- Holds one end of a 600 V, 60 A cartridge fuse and carries its current. The fuse is pushed in and pulled out by hand from the front.
- The ferrule is 27 mm in diameter.
- Heights are from the copper on which the clip sits. An M5 screw comes up through it and ends 9.5 mm above that seat, with a nut and washer.
- Two ribs beside the screw are 20.4 mm apart. They can keep the clip square.
- Insulating walls stand beside the screw, the nearest 20.5 mm from it, and end 47.5 mm up.
- At half of the places a steel fork is clamped on top by the same screw. Its foot is 12 mm wide, and its upright face stands 9.75 mm below the screw. One clip should serve with and without it.
- At the other half a stop for the fuse's end stands in line with one rib. It begins 5.5 mm above the screw and is 30.5 mm high.
- The grip must last through years of warm running in 40 °C air.
- Six per unit, so 12,000 a year.

The clip must be a spring and a conductor at once, and 12,000 a year pay for a progressive die. I stamp it from 1.2 mm phosphor bronze and tin it.

The ferrule's axis lies 26 mm above the seat, which leaves 3 mm between ferrule and screw end. The arms curve round the ferrule but are 25.4 mm apart when free, so each is spread by 0.8 mm. That takes 3 x 110,000 x 2.02 x 0.8/26³ = 30 N a side. Above, they close to a throat of 23.8 mm, which holds the fuse in, then flare to guide it. Passing the throat bends each arm 1.6 mm, for 3 x 110,000 x 1.2 x 1.6/(2 x 31²) = 330 MPa at its root, which hard bronze stands.

The arms are 14 mm wide: two give 34 mm², or 1.8 A/mm².

The foot is 20 mm wide and fits between the ribs. Its flat part is 12.8 mm wide, enough for the fork's foot. It ends 9 mm below the screw, 0.75 mm short of the fork, and 5 mm above the screw, 0.5 mm short of the fuse's stop.

The part in OpenSCAD (millimetres):

```openscad
// Fuse clip. Drawn free, 1.6 narrower than the ferrule, 24 at its throat; about its screw.

$fn = 96;
eps = 0.01;

BAR_W = 20;
FUSE_D = 27;
CLIP_T = 1.2;
CLIP_W = 14;
CLIP_OFFSET = 2;
FUSE_H = 26;

function polar(r, angle) = r * [cos(angle), sin(angle)];

function reversed(list) = [for (i = [len(list) - 1 : -1 : 0]) list[i]];

// The points of a right half, followed by their mirror images.
function both_sides(half) = concat(half, [for (p = reversed(half)) [-p.x, p.y]]);

function heading(a, b) = atan2(b.y - a.y, b.x - a.x);

// Points round a bend at p, s to the left of a centre line of radius r.
function bend(p, r, start, turn, s) =
    let (
        hand = sign(turn),
        centre = p - polar(r * tan(abs(turn) / 2), start) + polar(hand * r, start + 90),
        steps = ceil(abs(turn) * $fn / 360)
    )
    [for (k = [0 : steps]) centre + polar(s - hand * r, start + 90 + turn * k / steps)];

// One face of the sheet, s to the left of its centre line; r lists the centre line's radii.
function face(points, r, s) =
    let (
        last = len(points) - 1,
        h = [for (i = [0 : last - 1]) heading(points[i], points[i + 1])]
    )
    concat(
        [points[0] + polar(s, h[0] + 90)],
        [for (i = [1 : last - 1])
            let (
                a = polar(1, h[i - 1]),
                b = polar(1, h[i]),
                turn = atan2(cross(a, b), a * b)
            )
            each bend(points[i], r[i - 1], h[i - 1], turn, s)],
        [points[last] + polar(s, h[last - 1] + 90)]
    );

// Section of sheet along a centre line; r lists the inside radii.
module bent(points, t, r) {
    radii = [for (inside = r) inside + t / 2];
    polygon(concat(face(points, radii, t / 2), reversed(face(points, radii, -t / 2))));
}

t = CLIP_T;
wrap = 14;
side = (BAR_W - t) / 2;
belly = [(FUSE_D + t) / 2 / cos(wrap) - 0.8, FUSE_H];
knee = [side, FUSE_H - (belly.x - side) / tan(wrap)];
throat = belly + polar(6, 90 + wrap);
tip = throat + polar(6, 60);
half = [tip, throat, belly, knee, [side, t / 2]];
radii = [2 * t, FUSE_D / 2, 2 * t, 2 * t];

difference() {
    translate([0, -CLIP_OFFSET, 0])
        rotate([90, 0, 0])
            linear_extrude(CLIP_W, center = true)
                bent(both_sides(half), t, concat(radii, reversed(radii)));
    translate([0, 0, -eps])
        cylinder(r = 5.5 / 2, h = t + 2 * eps);
}
```
